A toothed program bar slides over a toy robot's deck, driven by gears in a case. You design the left half of that case. Quantity: 30,000 a year.

Datum: the drive shaft's axis and the bar's centre plane. The deck is 16 mm below. It has holes for 3 mm tapping screws 16.6 mm left of centre, 15.4 ahead of the shaft and 27.5 behind it. The bar is 6.7 mm wide each side of centre, and its top edge is 11.5 mm below the shaft. Its teeth are on a rib along its middle, 2.1 mm wide, which reaches up to 3.5 mm below the shaft. Pegs on it reach 4.85 mm from centre and stand up to 9.2 mm below the shaft. Cams push the bar up on one side with about 2.6 N, so it must be held down.

The shaft (3.5 mm over its corners) ends 11.8 mm left of centre and carries up to 16 N close to your wall. A clip on it, 6 mm across, holds the bar's pinion and reaches 3.5 mm left. A fixed 3.5 mm pin, 12 mm behind it, ends 1 mm left; its gear's hub ends 8.2 mm right.

The right half has tubes for 3 mm screws, ending 2 mm left of centre, 0.5 above the shaft, 16.5 ahead and 28 behind it.

The wall has to hold the bar down but let its pegs pass, so it steps. Low down it stands 7.1 mm from centre, beside the bar. A rail then reaches in to 5.4 mm, 0.2 above the bar's top edge: it covers 1.3 mm of the bar and misses the pegs by 0.55. Two millimetres above the pegs, the wall moves in to 3.8 mm, close to the gears.

The shaft runs in a long nose with 8 mm of bearing, so 16 N is only about 0.6 MPa, and plain ABS will do. A second boss reaches 11.8 mm inward to hold the pin's end. Its face stops the gear with 0.2 mm of play.

Gussets at both ends stiffen the stepped wall, and two ears screw it to the deck. Recesses for the case screws leave 2 mm under their heads. It is moulded, with a parting line that follows the steps. Side pins form the holes in the ears.

The part in build123d (millimetres):

```python
"""Feed cover. x runs to the rear, y up, z to the left. The origin is on the bar's centre plane, 55 mm below the drive shaft's axis."""

from math import radians, tan
from build123d import *

CUT = Mode.SUBTRACT
DRAFT = 1
FINE_DRAFT = 0.6  # on faces that seat or guide
WALL = 1.5
LEAD_IN = 0.3
PLAY = 0.2  # between moulded pieces that move
CLEAR = 3.2
BOSS = 6
PIN = 3.5  # the fixed pin behind the shaft
BORE = 3.65
TOP_Z = 55
MODULE = 0.5
SMALL_T = 12
LARGE_T = 36
CENTRES = MODULE * (SMALL_T + LARGE_T) / 2
DECK_Z = 39
BED_Z = 38
BAR_X = 6.7
BAR_H = 5.5
PEG_L = 3.8
CASE_FRONT, CASE_REAR, CASE_TOP, CASE_X, CASE_BACK, CHAMBER_X = -22.5, 33, 60, 7.1, 13.5, 17.5
COVER_X = 3.8
COVER_NOSE = 13.5
CASE_SCREWS = [(-16.5, 55.5), (28, 55.5)]
CASE_EARS, CASE_EAR_R = [(16.6, -15.4), (16.6, 27.5)], 3.7
FEED_PINION_X = -15.7
FEED_STEP_L = 7.5


def outline(points, radius=0):
    area = sum(a[0] * b[1] - a[1] * b[0] for a, b in zip(points, [*points[1:], points[0]]))
    with BuildSketch() as shape:
        Polygon(*(points if area > 0 else points[::-1]), align=None)
        if radius:
            fillet(shape.vertices(), radius)
    return shape.sketch


def slab(x0, x1, y0, y1, radius=0):
    return outline([(x0, y0), (x1, y0), (x1, y1), (x0, y1)], radius)


def discs(d, *centres):
    with BuildSketch() as shape:
        with Locations(*(centres or [(0, 0)])):
            Circle(d / 2)
    return shape.sketch


def drafted(sketch, start, end, angle=DRAFT):
    """The sketch drawn from z = start to z = end, its walls leaning in by the draft."""
    solids = []
    for face in sketch.faces():
        prism = Solid.extrude(face.moved(Location((0, 0, start))), (0, 0, end - start))
        walls = [f for f in prism.faces() if abs(f.normal_at().Z) < 0.5]
        solids.append(prism.draft(walls, Plane((0, 0, start), z_dir=(0, 0, end - start)), angle) if angle else prism)
    return solids


def pad(sketch, start, end, angle=DRAFT):
    add(drafted(sketch, start, end, angle))


def pocket(sketch, start, end, angle=DRAFT):
    add(drafted(sketch, start, end, angle), mode=CUT)


def lathe(profile, centre=(0, 0), mode=Mode.ADD):
    """Revolves an outline of (radius, z) about an axis along z."""
    plane = Plane((*centre, 0), x_dir=(1, 0, 0), z_dir=(0, -1, 0))
    revolve(plane * outline(profile), Axis((*centre, 0), (0, 0, 1)), mode=mode)


def hole(d, start, end, *centres, draft=0):
    """Holes of d at start, where they have a lead-in."""
    lead, far = LEAD_IN if end > start else -LEAD_IN, d / 2 - abs(end - start) * tan(radians(draft))
    with BuildPart(mode=Mode.PRIVATE) as core:
        lathe([(0, start), (d / 2 + LEAD_IN, start), (d / 2, start + lead), (far, end), (0, end)])
    add([Pos(*centre) * core.part for centre in centres or [(0, 0)]], mode=CUT)


def across(sketch, x0, x1, mode=Mode.ADD):
    """Extrudes a sketch of (y, z) along x."""
    extrude(Plane.YZ.offset(x0) * sketch, x1 - x0, dir=(1, 0, 0), mode=mode)


def along(sketch, y0, y1, mode=Mode.ADD):
    """Extrudes a sketch of (x, z) along y."""
    extrude(Plane.XZ.offset(-y0) * sketch, y1 - y0, dir=(0, 1, 0), mode=mode)


FEED_PIN_L = CHAMBER_X + 2
LEDGE_Z = BAR_H - WALL
FEED_SHAFTS = [(0, TOP_Z), (CENTRES, TOP_Z)]
RAIL_X, RAIL_Z = BAR_X - 1.3, BED_Z + BAR_H + PLAY
CASE_EAR_T = 1.6
TUBE_SEAM, CASE_SCREW_X = 2, 4


def case_outline(inset=0):
    with BuildSketch() as shape:
        add(slab(CASE_FRONT + inset, CASE_REAR - inset, DECK_Z + inset, CASE_TOP - inset))
        fillet(shape.vertices().group_by(Axis.Y)[-1], 4.5 - inset)
    return shape.sketch


def case_ears(side):
    with BuildPart() as ears:
        for x, y in CASE_EARS:
            along(discs(2 * CASE_EAR_R, (y, side * x)), DECK_Z, DECK_Z + 2)
            along(outline([(y - 5, side * CASE_X), (y + 5, side * CASE_X), (y + CASE_EAR_R, side * x), (y - CASE_EAR_R, side * x)]), DECK_Z, DECK_Z + 2)
            along(discs(CLEAR, (y, side * x)), DECK_Z, DECK_Z + 2, CUT)
        add(drafted(slab(CASE_FRONT, CASE_REAR + 1, DECK_Z, DECK_Z + CASE_EAR_T + 0.08), side * CASE_X, side * 21, FINE_DRAFT), mode=Mode.INTERSECT)
    return ears.part


step, peg_top = RAIL_X, BED_Z + LEDGE_Z + PEG_L + 2
outer, thrust = CASE_X + WALL, FEED_PINION_X + FEED_STEP_L + PLAY
with BuildSketch() as wall:
    add(case_outline())
    add(outline([(17, CASE_TOP - 3), (21, CASE_TOP + 4), (CASE_REAR - 1, CASE_TOP + 4), (CASE_REAR - 0.5, CASE_TOP - 3)], 1.5))
    add(slab(CASE_FRONT, CASE_REAR, DECK_Z, peg_top), mode=CUT)
with BuildPart() as cover:
    pad(wall.sketch, step, COVER_X)
    pad(slab(CASE_FRONT, CASE_REAR, RAIL_Z, peg_top + WALL), CASE_X, step, 0)  # holds the bar down
    pad(slab(CASE_FRONT, CASE_REAR, DECK_Z, RAIL_Z + WALL), CASE_X, outer)
    for y in (CASE_FRONT, CASE_REAR - WALL):  # gussets
        with BuildPart(mode=Mode.PRIVATE) as gusset:
            across(outline([(DECK_Z, CASE_X), (DECK_Z + 0.1, CASE_BACK), (DECK_Z + 2.3, CASE_BACK), (CASE_TOP - 4.6, step), (RAIL_Z + 1, step), (RAIL_Z + 1, CASE_X)]), y, y + WALL)
            add(drafted(slab(y, y + WALL, 0, CASE_TOP), step, CASE_BACK + 1), mode=Mode.INTERSECT)
        add(gusset.part)
    add(case_ears(1))
    pad(discs(BOSS + 0.1, *CASE_SCREWS), COVER_X, TUBE_SEAM)
    pad(discs(BOSS + 2.2, *CASE_SCREWS), COVER_X, TUBE_SEAM + 0.5)
    pocket(discs(BOSS, *CASE_SCREWS), step, CASE_SCREW_X)
    pocket(discs(CLEAR, *CASE_SCREWS), TUBE_SEAM, CASE_SCREW_X, FINE_DRAFT)
    pad(discs(BOSS, FEED_SHAFTS[0]), step, COVER_NOSE)
    pad(slab(-11, -5, CASE_TOP - 1.3, CASE_TOP - 0.1), step, step + 3)  # tab on the top edge
    hole(BORE + 0.15, COVER_X, COVER_NOSE - WALL, FEED_SHAFTS[0], draft=FINE_DRAFT)
    pocket(discs(2, FEED_SHAFTS[0]), COVER_NOSE - WALL, COVER_NOSE, 0)
    pad(discs(BOSS + 0.2, FEED_SHAFTS[1]), COVER_X, thrust)
    hole(PIN + 0.25, thrust, FEED_PIN_L - CHAMBER_X - 0.8, FEED_SHAFTS[1], draft=FINE_DRAFT)
    pocket(discs(3, FEED_SHAFTS[1]), step, FEED_PIN_L - CHAMBER_X + 0.6)

result = cover.part
```
